Sound reaches each of two microphones in a desk companion through a 1 mm port in the case, and this part must seal the way from port to circuit board, so that the speaker's noise inside the case stays out. Seen from the board's sound hole (0.5 mm), the board is 1 mm thick with 1.5 mm holes 3.3 mm to either side; a cloth-covered seat, 5 mm across, faces it at 1.25 mm; and the microphone, 2.65 mm wide, sits on the board's far side between those holes, with free space beyond. Screws near by hold the board to the case, and the part has to stay on the board while that is fitted by hand. Indoor use, 20,000 pieces a year.

A seal that closes under light screws has to be soft: silicone of 30 Shore A, compression moulded and parted on the face that lies on the board.

- **Nose:** 4.2 mm across, inside the 5 mm seat, with a 1.3 mm bore that leaves port and sound hole clear.
- **Squeeze:** the nose is 1.6 mm high in a 1.25 mm gap, so it is pressed by 0.35 mm, or 22%. At a modulus of about 1.1 MPa over 12.5 mm² that would take some 3 N if the nose could spread freely. Gripped on both faces, so short a ring (shape factor 0.45) is stiffer: 1.1/3 x (1/0.78² - 0.78) x (1 + 2 x 0.45²) x 12.5 gives some 5.5 N, which still hardly bends the board so near its screws.
- **Base:** a web 9.6 x 4.6 mm and 0.8 mm thick joins the nose to its pegs.
- **Holding:** two 1.5 mm pegs have barbs 0.35 mm proud all round. Thin tails let the assembler pull them through the board; both barbs clear the microphone between them.

The part in CadQuery (millimetres):

```python
"""Microphone boot. Drawn relaxed; the board's screws press its nose squarely on the seat."""

import cadquery as cq

THIN_BOARD_T = 1
BOOT_W = 9.6
BOOT_D = 4.2
BOOT_H = 1.6
BOOT_WEB = 0.8
BOOT_BORE = 1.3
BOOT_PEG, BOOT_PEG_X, BOOT_BARB = 1.5, 3.3, 0.35

boot = (
    cq.Workplane("XY")
    .rect(BOOT_W, BOOT_D + 0.4)
    .extrude(BOOT_WEB)
    .edges("|Z")
    .fillet(1.5)
    .union(cq.Workplane("XY").circle(BOOT_D / 2).extrude(BOOT_H))
    .faces(">Z")
    .workplane(origin=(0, 0, 0))
    .hole(BOOT_BORE)
)

# barbed pegs, pulled through the board by their tails
peg = (
    cq.Workplane("XZ")
    .polyline([
        (0, 0),
        (BOOT_PEG / 2, 0),
        (BOOT_PEG / 2, -THIN_BOARD_T),
        (BOOT_PEG / 2 + BOOT_BARB, -THIN_BOARD_T),
        (BOOT_PEG / 2 + BOOT_BARB, -THIN_BOARD_T - 0.3),
        (0.5, -THIN_BOARD_T - 0.3 - 1.2),
        (0.5, -THIN_BOARD_T - 4.5),
        (0, -THIN_BOARD_T - 4.5),
    ])
    .close()
    .revolve(360, (0, 0, 0), (0, 1, 0))
)
for x in (-BOOT_PEG_X, BOOT_PEG_X):
    boot = boot.union(peg.translate((x, 0, 0)))

result = boot
```
